- Cuts grass at the rim of a mower's disc; three swing freely on each machine, so 60,000 a year, plus spares.
- Datum: the pivot's axis, 80 mm from the disc's axis.
- The tip has to sweep a circle of 110 mm radius.
- Pivot: a 6 mm shoulder, 0.8 mm long, between a 9 mm screw head below and a 7.1 mm nut above.
- The disc turns at 2,200 rpm, in alternating directions to share the wear.
- On a stone, the blade must swing back by up to 111° either way, in under the disc's rim at 90 mm radius.
- The owner changes it by hand.
- Wet grass, sand and the odd stone.

A blade that only has to slice grass can be thin and light, and then it does little harm to a stone or to itself. I take 0.6 mm stainless 420, hardened to 52 HRC to hold an edge in the wet. It is blanked in a compound die before hardening, then ground.

It is 35 × 18 mm. The tip lies 29.7 mm from the pivot, which puts its corners on the 110 mm circle. Only 5.3 mm stand behind the pivot, so that the tail ends level with the rim when the blade folds.

Both long edges are ground at 20°, since the disc reverses. The edges lie in the lower face.

The 6.2 mm hole leaves 0.2 mm on the shoulder, and the blade has 0.2 mm of free height, so it swings easily. At speed, 0.0025 × 230² × 0.093 = 12 N holds it out.

The part in CadQuery (millimetres):

```python
"""Blade."""

import math
import cadquery as cq

CUT_R = 110
PIVOT_R = 80
BLADE = (35, 18, 0.6)

BLADE_TIP, BLADE_BEVEL = math.sqrt(CUT_R ** 2 - (BLADE[1] / 2 - 1) ** 2) - PIVOT_R, 20

long, wide, thick = BLADE
run = thick / math.tan(math.radians(BLADE_BEVEL))

blade = (
    cq.Workplane("XY")
    .box(long, wide, thick, centered=(True, True, False))
    .edges("|Z")
    .fillet(1)
    .translate((BLADE_TIP - long / 2, 0, 0))
)
for side in (1, -1):
    bevel = (
        cq.Workplane("YZ")
        .polyline([(side * wide / 2, 0), (side * wide / 2, thick), (side * (wide / 2 - run), thick)])
        .close()
        .extrude(long, both=True)
    )
    blade = blade.cut(bevel)
blade = blade.cut(cq.Workplane("XY").circle(6.2 / 2).extrude(thick))

result = blade
```
